A gloved hand works this lever to lock a cargo drone's folding arm in flight position. Look along the arm, with the origin at the centre of the arm's 64 mm collar, y toward the side to which the arm folds, and z up. The lever turns on an 8 mm pivot at (-40, 13), in a slot 30 mm wide between two cheeks. A 5 mm locking pin enters from one side at (-35, 31), and a sprung 6 mm ball presses up from below the pivot. A switch in one cheek looks for a 4 × 3 mm magnet at (-24, 39.3). Pushing the pod sideways by hand presses the collar toward +y with 1.15 kN. Until a set screw pushes it that way to remove play, the collar may lie up to 0.5 mm short of the origin, toward -y. Half the arms are mirrored. 800 a year, outdoors.

The lever must not open under the load that it holds. It therefore arches over the collar and hooks down to the point exactly opposite the pivot. A push that meets the hook there runs through the pivot and has no leverage to lift it. Higher up, level with the collar's centre, the 1.15 kN pass 13 mm below the pivot and lift the hook with 15 N m. The locking pin, 19 mm from the pivot, holds this with 0.8 kN.

The arch is about 15 mm deep and 29.6 mm wide. With the 1.15 kN some 40 mm off its middle it sees about 50 MPa, so 6061 is enough. The grip is lengthened by 0.5 mm toward the pivot, for the set screw's travel.

Two notches 0.6 mm deep in the round eye let the ball hold it shut or raised by 50°. The handle reaches 82 mm from the arm's axis, and 2.5 mm chamfers spare the glove.

The locking hole goes right through and both faces have a magnet pocket, so one part fits both hands. It is milled from plate and anodised orange, so that an open latch shows.

CAD program (CadQuery, mm):

```python
"""Lever. Arches over the arm's collar and hooks down to the point opposite its pivot, so that the arm has little leverage to open it. A pin in the cheek locks it there.

x and y here are the brief's y and z; z runs along the arm, from the middle of the lever's width."""

import math
import cadquery as cq

COLLAR = 64
PIVOT, GRIP, LEVER_W, LEVER_EDGE = (-40, 13), COLLAR / 2 + 0.03, 29.6, 2.5
STOP_PLAY = 0.5
EYE = math.hypot(*PIVOT) - GRIP - STOP_PLAY
SENSOR_AT = (-24, 39.3)
MAGNET = (4, 3)
CATCH_PIN = 5
CATCH_HOLE, LEVER_CATCH = CATCH_PIN + 0.2, (-35, 31)        # in the lever's side
DETENT_DEPTH = 0.6
DETENT_R = 5
UNLATCHED = 50
BOTH = (-1, 1)


def polar(r, angle):
    return r * math.cos(math.radians(angle)), r * math.sin(math.radians(angle))


def pins(places, d):
    """Round cutters through the lever's whole width."""
    return cq.Workplane("XY").pushPoints(places).circle(d / 2).extrude(LEVER_W / 2, both=True)


def xy(v):
    return v.x, v.y


y, z = PIVOT
out = cq.Vector(*PIVOT).normalized()    # from the collar's axis to the pivot
up = cq.Vector(out.y, -out.x)
hook = out * -GRIP
play = out * STOP_PLAY

# the hook's inner face starts where it leaves the collar's circle
toe = cq.Vector(hook.x - 2, -16)
inner = toe - hook
tip = hook - inner * (2 * hook.dot(inner) / inner.dot(inner))

# corners (x, y, radius)
corners = [(y - EYE, 32, 22), (-22, 47, 30), (14, 47, 40), (84, 9, 5), (78, -3, 5), (45, 5, 7), (41, -16, 4), (toe.x, toe.y, 3)]

lever = (
    cq.Workplane("XY")
    .polyline([(y - EYE, z)] + [p[:2] for p in corners] + [xy(tip)])
    .threePointArc(xy((up - out).normalized() * GRIP), xy(up * GRIP))
    .lineTo(*xy(up * GRIP + play))
    .threePointArc(xy((up + out).normalized() * GRIP + play), xy(out * GRIP + play))
    .threePointArc((y, z - EYE), (y - EYE, z))
    .close()
    .extrude(LEVER_W / 2, both=True)
)
for px, py, radius in corners:
    lever = lever.edges(cq.selectors.NearestToPointSelector((px, py, 0))).fillet(radius)
lever = lever.faces("|Z").edges().chamfer(LEVER_EDGE)

detents = []
for angle in (0, UNLATCHED):
    dx, dy = polar(EYE - DETENT_DEPTH + DETENT_R, -90 - angle)
    detents.append((y + dx, z + dy))
lever = lever.cut(pins(detents, 2 * (DETENT_R + 0.02)))
lever = lever.cut(pins([PIVOT], 8))
lever = lever.cut(pins([LEVER_CATCH], CATCH_HOLE))
for way in BOTH:
    lever = lever.cut(
        cq.Workplane("XY", origin=(*SENSOR_AT, way * LEVER_W / 2))
        .circle((MAGNET[0] + 0.1) / 2)
        .extrude(-way * MAGNET[1])
    )

result = lever
```
